A rack server keeps a reserve at its front for a later module of 0.3 kg, and this part is the reserve's floor and right wall. Measured in mm from the server's centre plane (x, to the right), front face (y) and underside (z), the reserve spans x 53 to 182 and z 26 to 39; air slots below it reach z 23.3, a cable runs from x 186, and y 12 to 118 is free. On the left stands a post with its face at x 48.7: three tabs, 12 wide and 1 thick, stick out 3.5 from it at z 16.7 and y 36, 63 and 97, they also guide a drive carrier whose side is at x 50.3 and whose spring finger bears on the post up to y 23.3, at z 13.5 to 16.4, and ribs 1.3 high run along the post at z 10.4 to 14.2 and 26.6 to 30.4; above is a top plate with its underside at z 42.4 and a rivet hole at x 189, y 78.5. 10,000 are needed a year.

The shelf must hang between a post and the top plate without touching the carrier below. I fold it from 1 mm galvanised steel DX51D, stamped in a progressive die.

The floor lies at z 24.5 to 25.5, between the air slots and the reserve. Its left leg turns down to z 14.5, so it fits between the post's two ribs. Three slots, 12.6 x 1.5 mm, slip over the tabs and hold the leg up and down. The leg's inner face is at x 49.9, which leaves the carrier 0.4 mm and still lets the tabs reach 2.3 mm past it to guide.

The right wall rises at x 183 to 184, clear of the cable, and turns outward under the top plate, where one rivet holds it. The shelf is 84 mm deep and starts at y 24, behind the carrier's finger.

The module's 3 N over the 134 mm span gives 3 x 134 / 8 = 50 N mm, or 3.6 MPa in the floor.

The part in OpenSCAD (millimetres):

```openscad
// Slim shelf. Floor and right wall of the slim bay; its left leg hangs on the post's guides.

$fn = 96;

HEIGHT = 43.4;
T = 1;
BEND_R = 1;
RIM = HEIGHT - T;
RIVET_HOLE = 2.6;
SHELF_RIVET = [189, 78.5];
BAY_PITCH = 88.4;
POST_W = 9;
BAY_X = [for (i = [-2:2]) BAY_PITCH * i];
POST_X = [for (i = [0:3]) BAY_X[i] + BAY_PITCH / 2];  // the shelf hangs on the third
GUIDE_Y = [36, 63, 97];
GUIDE_Z = [16.7, 32.9];
SLIM_X = 117.5;
SLIM_Z = 32.6;
SLIM_W = 129;
SLIM_H = 13.2;

left = POST_X[2] + POST_W / 2 + 0.7;
right = SLIM_X + SLIM_W / 2 + 1.5;
floor = SLIM_Z - SLIM_H / 2 - T;
end = SHELF_RIVET[0] + 5;
half = T / 2;
outer_r = BEND_R + T;
eps = 0.01;

// points of a quarter turn about c, from angle a to angle b
function bend(c, r, a, b) =
    let (n = $fn / 4)
    [for (i = [0:n]) let (t = a + (b - a) * i / n) c + r * [cos(t), sin(t)]];

// folded sheet, drawn from the front
module shelf() {
    left_bend = [left + half + BEND_R, floor + half - outer_r];
    right_bend = [right - half - BEND_R, floor + half + BEND_R];
    top_bend = [right + half + BEND_R, RIM - outer_r];

    translate([0, 108, 0])
        rotate([90, 0, 0])
            linear_extrude(108 - 24)
                polygon(concat(
                    [[left - half, 14.5]],
                    bend(left_bend, outer_r, 180, 90),
                    bend(right_bend, BEND_R, 270, 360),
                    bend(top_bend, outer_r, 180, 90),
                    [[end, RIM], [end, RIM - T]],
                    bend(top_bend, BEND_R, 90, 180),
                    bend(right_bend, outer_r, 360, 270),
                    bend(left_bend, BEND_R, 90, 180),
                    [[left + half, 14.5]]
                ));
}

// windows for the post's guides
module windows() {
    for (y = GUIDE_Y)
        translate([left - half - eps, y, GUIDE_Z[0]])
            rotate([90, 0, 90])
                linear_extrude(T + 2 * eps)
                    offset(r = 0.3)
                        square([12.6 - 2 * 0.3, 1.5 - 2 * 0.3], center = true);
}

// rivet hole in the top flange
module rivet() {
    translate([SHELF_RIVET[0], SHELF_RIVET[1], RIM - T - eps])
        cylinder(h = T + 2 * eps, d = RIVET_HOLE);
}

difference() {
    shelf();
    windows();
    rivet();
}
```
